If the carriage of our motorized camera slider overruns, something soft must stop it before it hits the wall of the end bay. Please design that stop.

The wall is plastic, 1.25 mm thick, with a round 3.5 mm hole. Measure from the wall's face on the carriage side. In normal running the carriage's flat end comes to within 5.5 mm and must touch nothing. That end reaches from 3.7 mm below the hole's axis to 8.5 mm above it. Behind the wall there is 3.5 mm of depth, and ribs stand 3.4 mm to either side of the axis.

The carriage and camera, 2.5 kg together, arrive at up to 36 mm/s, and the motor may then keep pushing with 21 N. Sand and dry outdoor weather are normal. Our repairers must be able to change the stop by hand. We need 8,000 a year.

The impact is small: 0.5 x 2.5 kg x 0.036² is 1.6 mJ. The motor's steady 21 N is what sizes the part. On the head's mean width of 6.4 mm, 32 mm², it makes 0.65 MPa, and on the rounded front, about 4 mm across, 1.7 MPa at first touch. Rubber bears both. EPDM also stands weather.

The head is 7 mm wide at the wall, 5.8 mm at the front, and 4.5 mm high, so 1 mm stays free in normal running. Its front edge is rounded by 1 mm.

A stem of the hole's own 3.5 mm ends in a 4.5 mm barb, which grips 0.5 mm all round behind the wall. The barb tapers to 2.3 mm, so it starts easily in the hole and pushes through by hand. It sits 1.35 mm behind the head, leaving 0.1 mm over the wall's thickness, and ends 2.3 mm behind the wall.

Compression moulding suits the shape, because the soft barb can be stripped from the mould without a slide.

CAD program (CadQuery, mm):

```python
"""Bumper."""

import cadquery as cq

TRAY_WALL = 1.2
BUMPER_D = 7
BUMPER_STEM = 3.5
BUMPER_H = 4.5

stem, neck = BUMPER_STEM / 2, -TRAY_WALL - 0.15
bumper = (
    cq.Workplane("XZ")
    .polyline([
        (0, neck - 2.2), (stem - 0.6, neck - 2.2), (stem + 0.5, neck - 0.4), (stem + 0.5, neck), (stem, neck), (stem, 0),
        (BUMPER_D / 2, 0), (BUMPER_D / 2 - 0.6, BUMPER_H), (0, BUMPER_H),
    ])
    .close()
    .revolve(360, (0, 0, 0), (0, 1, 0))
    .faces(">Z")
    .edges()
    .fillet(1)
)

result = bumper
```
